The pawl makes a hand ratchet drive forwards, drive backwards or run free, and a gloved thumb sets it with at most 30 N.

Take the centre of its 9.8 mm pin as datum. The gear's axis is 58 mm away. The gear has 14 symmetric teeth, 35 mm radius at the tips and 29 mm at the root; the gaps are about 5.5 mm wide at the floor and 11.7 mm at the top. On the side away from the gear, a sprung plunger with a 7.8 mm ball nose pushes towards the pin with 6 to 9 N. The centre of its nose can stand 21 to 26 mm from the pin.

The pawl sits in a fork 14 mm wide, which is open above and below and closes in a half-round end 27 mm beyond the pin. The handle around it reaches about 22 mm above and below the pin.

Load between tooth and pin is 4.2 kN, at worst 7.6 kN. Grit and rain get in. Quantity: 50,000 a year.

Three settings from one piece suggest a symmetric V: two arms with a tip each, and a cam between them for the plunger. Rocked 45 degrees to either side, one tip stands on the floor of a tooth gap. In the middle, the nearest metal is 47 mm from the gear's axis, 12 mm clear of the teeth.

The cam has a hollow at 20 mm for neutral, ridges at 22 mm on both sides, and curved flanks falling to 15.5 mm. On a flank the plunger keeps pressing the tip into the gear. The free arm then stands some 10 mm out of the handle, for the thumb.

Each arm is 8.1 mm thick and 12 mm wide. The worst load passes along its inner edge, for about 310 MPa, so the pawl is 42CrMo4 hardened to 45 HRC. It is investment cast: the cam comes out smooth and square, with no draft or flash line under the plunger. The 10 mm pivot hole is reamed, with 6 mm of metal round it.

The model, in FreeCAD:

```python
"""Pawl."""

from math import cos, radians, sin
import FreeCAD as App
import Part
from FreeCAD import Vector

PAWL_W, PAWL_CORNER_R, HUB_R, HUB_ANGLE = 12, 1.2, 11, 150
ROCK = 45  # from neutral to either drive position
ARM = [(-20, 10.4), (-30.7, 10.4), (-32.8, 14.4), (-29.8, 18.5), (-18, 18.5)]  # from the pivot, as it stands in a tooth gap
CAM = [(15.5, 56), (18.5, 35), (22, 15), (20, 0)]  # radius and angle of side hollow, curved flank, ridge and neutral hollow
PIVOT_HOLE = 10


def polar(radius, angle):
    return Vector(radius * cos(radians(angle)), radius * sin(radians(angle)), 0)


def turned(point, angle):
    x, y = point
    c, s = cos(radians(angle)), sin(radians(angle))
    return Vector(x * c - y * s, x * s + y * c, 0)


def mirrored(point):
    return Vector(point.x, -point.y, point.z)


def pawl_casting():
    """In neutral, the cam toward +X."""
    arm = [polar(HUB_R, HUB_ANGLE), *(turned(p, -ROCK) for p in ARM)]
    hollow, flank, ridge, neutral = (polar(*p) for p in CAM)
    side = [*arm, hollow]
    outline = Part.Wire([
        *Part.makePolygon(side).Edges,
        Part.Arc(hollow, flank, ridge).toShape(),
        *Part.makePolygon([ridge, neutral, mirrored(ridge)]).Edges,
        Part.Arc(mirrored(ridge), mirrored(flank), mirrored(hollow)).toShape(),
        *Part.makePolygon([mirrored(p) for p in reversed(side)]).Edges,
        Part.Arc(mirrored(arm[0]), Vector(-HUB_R, 0, 0), arm[0]).toShape(),
    ])
    outline.translate(Vector(0, 0, -PAWL_W / 2))
    casting = Part.Face(outline).extrude(Vector(0, 0, PAWL_W))
    corners = [e for e in casting.Edges if e.BoundBox.ZLength > PAWL_W / 2]
    return casting.makeFillet(PAWL_CORNER_R, corners)


pivot_hole = Part.makeCylinder(PIVOT_HOLE / 2, PAWL_W, Vector(0, 0, -PAWL_W / 2))
pawl = pawl_casting().cut(pivot_hole)

result = pawl
Part.show(result)
```
